Design the hub of an AGV's drive wheel. A polyurethane tread, 170 mm outside and 40 wide, is moulded onto it and must not creep sideways. Datum: the tread's middle plane, outboard positive.

- Drive: a reducer's output flange, 62 mm across, with its face at +4 mm. It has a 30 mm spigot 5 mm long and eight M5 threads on a 44 mm circle.
- The reducer's fixed nose, 70 mm in diameter, comes in from inboard as far as −4 mm.
- Load 2.1 kN on the tread, 60 N m peak torque, 120 rpm.
- The body's skirt limits the wheel to +26 mm.
- The wheel must come off a tight spigot in the field, with hand tools.
- 600 a year; dry factory floors.

Everything here is round about one axis, so the hub is turned from a sawn slug of C45. Rim, inner dish and pilot bore are cut in one chucking, which keeps the tread true to the spigot.

An 8 mm web sits at +4 to +12 mm, against the flange. The rim reaches back over the reducer's nose; its 122 mm bore leaves 26 mm all round. The tread's middle is then only 4 mm from the flange face, and the load puts little tilt on the bearings.

The rim is 136 mm across at its edges and steps up to a crown of 155 mm, 30 wide. The tread wraps both shoulders of that crown, so it is locked sideways as well as bonded. It is 7.5 mm thick over the crown.

Eight screw holes share the torque at 60 / 0.022 / 8 = 340 N each. Two M6 threads at 27 mm radius face the reducer's flange, and screws in them push the wheel off.

The part in CadQuery (millimetres):

```python
"""Wheel hub. z points outward from the tread's middle."""

from math import cos, radians, sin
import cadquery as cq

CLEAR = {3: 3.4, 4: 4.5, 5: 5.5, 6: 6.6, 8: 9, 10: 11}
LEAD = 0.5  # lead-in chamfer


def polar(r, angle, centre=(0, 0)):
    return centre[0] + r * cos(radians(angle)), centre[1] + r * sin(radians(angle))


def ring(pcd, count, start=0, centre=(0, 0)):
    return [polar(pcd / 2, start + 360 * k / count, centre) for k in range(count)]


WHEEL_W = 40
RIM_D = 136
RIM_BORE = 122
WEB_Z, WEB_T, WHEEL_PILOT, WHEEL_PCD, CROWN_D, CROWN_W = 4, 8, 30, 44, 155, 30
WHEEL_HOLES = ring(WHEEL_PCD, 8, 22.5)
JACK_HOLES = ring(2 * WHEEL_PCD - 34, 2)


def turned(profile):
    """A solid of revolution about z from points (radius, z)."""
    return cq.Workplane("XZ").polyline(profile).close().revolve(360, (0, 0, 0), (0, 1, 0))


CROWN = [(RIM_D / 2, -CROWN_W / 2), (CROWN_D / 2, -CROWN_W / 2), (CROWN_D / 2, CROWN_W / 2), (RIM_D / 2, CROWN_W / 2)]  # the tread wraps round it

w, rim, dish = WHEEL_W / 2, RIM_D / 2, RIM_BORE / 2
hub = turned([(WHEEL_PILOT / 2 + LEAD, WEB_Z), (dish, WEB_Z), (dish, 1 - w), (dish + 1, -w), (rim, -w), *CROWN, (rim, w), (dish + 1, w), (dish, w - 1),
              (dish, WEB_Z + WEB_T),
              (WHEEL_PILOT / 2, WEB_Z + WEB_T), (WHEEL_PILOT / 2, WEB_Z + LEAD)])

# corners between web and rim
hub = (
    hub.edges("%CIRCLE")
    .filter(lambda e: abs(e.radius() - dish) < 0.01 and WEB_Z - 0.1 < e.Center().z < WEB_Z + WEB_T + 0.1)
    .fillet(1.2)
)

hub = (
    hub.copyWorkplane(cq.Workplane("XY", origin=(0, 0, w)))
    .pushPoints(WHEEL_HOLES)
    .hole(CLEAR[5])
    .pushPoints(JACK_HOLES)  # M6 jacking holes
    .hole(6)
)

result = hub
```
